Background: a drone's arm folds down on a hinge. When it is raised, a sliding cross pin stops it from dropping. A user draws the pin back with two fingers.

What the pin has to do:
- Cross a fork whose cheeks are 18 mm apart inside and 24 mm outside, in slots 3.1 mm high, and slide 4.7 mm.
- Lie over the arm's two ears, which fill 3.75 to 8.7 mm on each side of the middle, 8.5 mm behind the arm's pivot.
- Hold 130 N from the arm in a 3 g landing, shared by the ears.
- Take the push of two spring plungers, 3 to 10 N together, 4.5 mm to each side of the middle.
- Carry a finger knob at each end, with an M2.5 thread 6 mm deep. Tight knobs must not pinch the cheeks.
- Resist wear and outdoor air.

800 are needed a year.

Each ear pushes with 65 N at 4.3 mm from the middle of its cheek. On a 3 mm pin that is 65 × 4.3 / 2.65 = 105 MPa, which 42CrMo4 bears easily. The diameter leaves 0.1 mm of play in the slots. The steel also resists wear where the pin slides, but with brass plating it doesn't meet the need to resist outdoor air: brass is nobler than steel, so the pin rusts at each pore and wherever sliding wears the plating through. Before it is made, the material must change to 17-4PH stainless bar, aged to H1025 and left unplated, at the same sizes. That yields at about 1000 MPa, so it bears the 105 MPa easily too, and it is about as hard.

The pin is turned from bar, the same at both ends. Its plain part is 24.4 mm long, so the knobs stop on the shoulders and leave 0.2 mm at each cheek. Each end has 5.5 mm for the knob, which stays within its 6 mm of thread. The first millimetre is a relief of 1.8 mm diameter, so the thread can run out and the knob can reach the shoulder.

The part in CadQuery (millimetres):

```python
"""Latch pin."""

import cadquery as cq

PIN_D = 3
LATCH_L, LATCH_THREAD, RELIEF_D, RELIEF_L = 24.4, 5.5, 1.8, 1


def turned(points):
    """A half section (radius, z), to be revolved about Z."""
    return cq.Workplane("XZ").polyline(points).close()


r, shoulder, end = PIN_D / 2, LATCH_L / 2, LATCH_L / 2 + LATCH_THREAD
half = [(r, shoulder), (RELIEF_D / 2, shoulder), (RELIEF_D / 2, shoulder + RELIEF_L), (1.25, shoulder + RELIEF_L), (1.25, end - 0.35), (0.9, end), (0, end)]
pin = turned([(x, -z) for x, z in half[::-1]] + half).revolve(360, (0, 0, 0), (0, 1, 0))

result = pin
```
